- Cushion between a drone's soft-cell battery and the metal tray under it.
- Battery: 74 x 176 mm underside, 1.33 kg, drawn down by two straps. Landings reach 3 g.
- Tray: flat, 74 mm wide, 180 mm between two upturned end lips with 1 mm bend radii inside.
- The tray has three openings of 44 x 48 mm with 5 mm corners, centred at y = -58, 0 and 58 from its middle. A screwdriver passes through one of them, so they must stay open.
- Height available between tray and battery: 4 mm.
- The pad must stay in place while the battery is changed.
- One to each aircraft, 60 a year.

Soft cells want an even bed, so the pad covers nearly all of the tray's metal under the battery. It is 74 mm wide and 172 mm long. That keeps it 4 mm from each lip, clear of the bends, where it would ride up.

Its three windows repeat the tray's openings, corners included, so the driver's way stays free. About 6,400 mm² of foam is left. The battery's 13 N presses on it with 2 kPa, and 3 g makes 6 kPa. The straps press harder: I reckon with 20 N in each, drawn by hand, and their four sides add 80 N, or 12.4 kPa. That makes 18.5 kPa in a landing. A soft closed-cell rubber foam, which gives a quarter of its height at 14 to 35 kPa, takes this without bottoming; a soft open-cell upholstery foam would go flat.

I use the closed-cell foam as 4 mm self-adhesive sheet, cut in one stroke. The adhesive holds the pad to the tray when the battery is lifted out.

CAD program (CadQuery, mm):

```python
"""Battery pad."""

import cadquery as cq

WINDOW_CORNER = 5
BATTERY = (74, 176, 46)
PAD_T = 4
TRAY_WINDOW, TRAY_WINDOW_Y, PAD_INSET = (44, 48), (-58, 0, 58), 4

pad = (
    cq.Workplane("XY")
    .rect(BATTERY[0], BATTERY[1] - PAD_INSET)
    .pushPoints([(0, y) for y in TRAY_WINDOW_Y])
    .rect(*TRAY_WINDOW)
    .extrude(PAD_T)
    .edges("|Z")
    .fillet(WINDOW_CORNER)
)

result = pad
```
